- Holds the first lens of a microscope objective and forms its tip, which a stage may hit with 100 N, 5 mm off the axis. None of that may pass through the glass.
- Datum: the rear face of the barrel's lip, on which the cell stands. Ahead is towards the specimen.
- Barrel: 15 mm H6 bore behind the datum; 12.3 mm hole through the 1.1 mm lip.
- Outer sleeve: 12.3 mm hole, 1.4 to 2.3 mm ahead.
- Lens: 10 mm h6. Its hollow front is 8 mm across, inside a flat land lying 2.66 mm ahead. Its rim ends 0.97 mm behind, its rear crown 2.1 mm behind.
- Next cell: stands 4.5 mm behind the datum, with a nose 12.7 mm across and 2.3 mm long reaching forwards.
- The tip may reach 5 mm ahead at most, to keep free distance over the slide.
- 20,000 a year; 5 to 40 °C; stray light must be absorbed.

Stage contact decides the shape: metal has to meet the stage first and carry the force past the lens. The tip stands 3.7 mm ahead of the lip's rear face, 1.04 mm beyond the lens's land. Force runs up the nose wall to the rear rim and into the next cell. The thinnest wall is 0.8 mm, where 100 N at 5 mm off axis gives about 10 MPa.

The nose is 12 mm across, 0.15 mm clear of lip and sleeve, and narrows to 10.5 mm at the tip. Only the 14.99 mm h6 outside centres the cell. The lens drops in from the rear onto a flat seat round an 8 mm opening. A 10.02 mm pocket centres it, and elastic adhesive fills a 0.2 mm gap round its rear edge. Behind, a 13 mm mouth, 2.6 mm deep, takes the next cell's nose without touching it.

Brass is turned with outside, shoulder, rim, pocket and seat in one chucking, then blackened against stray light.

CAD program (OpenSCAD, mm):

```openscad
// Front cell.

$fn = 96;

SHOULDER_Z = 34.3;
STEP_D = 12;
STEP_Z = 0.9;
TIP_D = 10.5;
EDGE = 0.2;  // broken edges
BORE_D = 15;  // centres the cells
LIP_Z = 3.7;
PARFOCAL = 45;
OBJECT_GAP = 12.3;
MENISCUS_D = 10;
MENISCUS_R = [14.54, 11.64];  // glass 804465
MENISCUS_T = 4.2;
FRONT_CLEAR = 8;
MENISCUS_Z = SHOULDER_Z - PARFOCAL + OBJECT_GAP;
CELL_D = BORE_D - 0.01;
MIDDLE_CELL_Z = 8.2;
MOUTH_D = 13;
MOUTH_H = 2.6;
LENS_PLAY = 0.02;  // in the pocket that centres a lens
WELL_W = 0.2;  // ring gap round a lens's rear edge, filled with elastic adhesive once the lens is seated
WELL_H = 1.2;

// How far a lens face lies in front of its vertex at the diameter d.
function sag(radius, d) = radius - sign(radius) * sqrt(pow(radius, 2) - pow(d, 2) / 4);

// A cell's origin is the middle of its shoulder.
height = MIDDLE_CELL_Z - LIP_Z;
seat = MENISCUS_Z - sag(MENISCUS_R[0], FRONT_CLEAR) - LIP_Z;
well = MENISCUS_Z + MENISCUS_T - sag(MENISCUS_R[1], MENISCUS_D) - LIP_Z - WELL_H;
tip = -LIP_Z;
well_d = MENISCUS_D + 2 * WELL_W;
pocket_d = MENISCUS_D + LENS_PLAY;

// Contours are lists of [diameter, z].
nose = [[TIP_D, tip], [STEP_D, STEP_Z - LIP_Z], [STEP_D, 0]];

// The outside that slides in the bore.
cell_land = [
    [CELL_D - 2 * EDGE, 0],
    [CELL_D, EDGE],
    [CELL_D, height - EDGE],
    [CELL_D - 2 * EDGE, height]
];

// From the rim: mouth, adhesive well, lens pocket, seat and opening.
cell_inside = [
    [MOUTH_D + 2 * EDGE, height],
    [MOUTH_D, height - EDGE],
    [MOUTH_D, height - MOUTH_H],
    [well_d, height - MOUTH_H],
    [well_d, well],
    [pocket_d, well - WELL_W],
    [pocket_d, seat],
    [FRONT_CLEAR, seat],
    [FRONT_CLEAR, tip + EDGE],
    [FRONT_CLEAR + 2 * EDGE, tip]
];

// The solid that a closed contour sweeps round the axis.
module turned(contour) {
    rotate_extrude()
        polygon([for (p = contour) [p[0] / 2, p[1]]]);
}

turned(concat(nose, cell_land, cell_inside));
```
